- Hand knob that locks a paper cutter's sliding stop to its rail.
- Datum: flat plastic top of the stop, on the axis of its 7 mm hole.
- Below it, a steel M6 nut is held from turning inside the rail. It lies between 16.5 and 24.5 mm down when tight.
- Tightening must draw the nut up and press the stop down.
- Hand torque: up to 3 Nm, often with dry, dusty fingers.
- At the shortest setting a wall stands 31 mm from the axis. Above the stop there is free space.
- Loosened and tightened many times a day, indoors.
- One per machine, 3,000 a year.

The hand needs a large rim and the nut needs a steel thread. The knob is therefore bakelite, pressed round the head of a bought M6 x 35 hexagon screw. The hexagon carries the torque into the plastic, so the knob cannot slip on its screw.

The rim is 58 mm across, which leaves 2 mm to the wall at the shortest setting. Six shallow scallops keep dry fingers from slipping. The rim is 7 mm thick and stands on a 23 mm neck, 10 mm above the stop, so fingertips reach underneath.

The screw's head sits 6 mm above the knob's base, and its thread reaches 29 mm down. That passes right through the nut with 4.5 mm to spare. The knob's wide base rubs on the stop at a mean radius of 8 mm, and that takes most of the torque. With friction of 0.15 in the thread and 0.2 under the base, the screw pulls with about 1.35 kN at 3 Nm, which presses the bakelite under the head at 23 MPa. The mould parts at the middle of the rim.

The part in FreeCAD (millimetres):

```python
"""Gauge knob."""

import math

import FreeCAD as App
import Part
from FreeCAD import Vector

KNOB_D, KNOB_H, KNOB_T, KNOB_NECK, LOBES, STUD_AT, STUD_L = 58, 17, 7, 23, 6, 6, 35
HEX = {4: (7, 2.8, 3.2), 5: (8, 3.5, 4.7), 6: (10, 4, 5.2), 8: (13, 5.3, 6.8), 10: (16, 6.4, 8.4), 12: (18, 7.5, 6), 16: (24, 10, 14.8)}  # flats, head, nut (M12: thin)


def outline(*corners):
    """A polygon of corners (x, y) or (x, y, radius)."""
    points = [Vector(c[0], 0, c[1]) for c in corners]
    edges, ends = [], []
    for i, (corner, p) in enumerate(zip(corners, points)):
        start = end = p
        if len(corner) == 3:
            r = corner[2]
            back = (points[i - 1] - p).normalize()
            ahead = (points[(i + 1) % len(points)] - p).normalize()
            half = back.getAngle(ahead) / 2
            start = p + back * (r / math.tan(half))
            end = p + ahead * (r / math.tan(half))
            middle = p + (back + ahead).normalize() * (r / math.sin(half) - r)
            edges.append(Part.Arc(start, middle, end).toShape())
        ends.append((start, end))
    for i in range(len(ends)):
        edges.append(Part.LineSegment(ends[i - 1][1], ends[i][0]).toShape())
    return Part.Face(Part.Wire(Part.sortEdges(edges)[0]))


def turned(*corners):
    """A solid about z, from corners (r, z) or (r, z, radius)."""
    return outline(*corners).revolve(Vector(0, 0, 0), Vector(0, 0, 1), 360)


def knob_form():
    r, n, low, mid = KNOB_D / 2, KNOB_NECK / 2, KNOB_H - KNOB_T, KNOB_H - KNOB_T / 2
    knob = turned((0, 0), (n - 0.3, 0), (n, low, 2), (r - 0.5, low + 0.5, 2), (r, mid), (r - 0.5, KNOB_H, 2), (r - 5, KNOB_H, 3), (r - 9, KNOB_H - 1, 3), (0, KNOB_H - 1))
    scallop = turned((0, low - 1), (7, low - 1), (6, mid), (7, KNOB_H + 1), (0, KNOB_H + 1))
    scallop.translate(Vector(r + 4, 0, 0))
    scallops = [scallop.rotated(Vector(0, 0, 0), Vector(0, 0, 1), i * 360 / LOBES) for i in range(LOBES)]
    return knob.cut(scallops)


def make_hex_bolt(d, length):
    radius = HEX[d][0] / 2 / math.cos(math.pi / 6)
    corners = [Vector(radius * math.cos(i * math.pi / 3), radius * math.sin(i * math.pi / 3), 0) for i in range(6)]
    head = Part.Face(Part.makePolygon(corners + corners[:1])).extrude(Vector(0, 0, HEX[d][1]))
    shank = Part.makeCylinder(d / 2, length, Vector(0, 0, 0), Vector(0, 0, -1))
    return head.fuse(shank)


stud = make_hex_bolt(6, STUD_L)
stud.translate(Vector(0, 0, STUD_AT))
result = knob_form().cut(stud).removeSplitter()
Part.show(result)
```
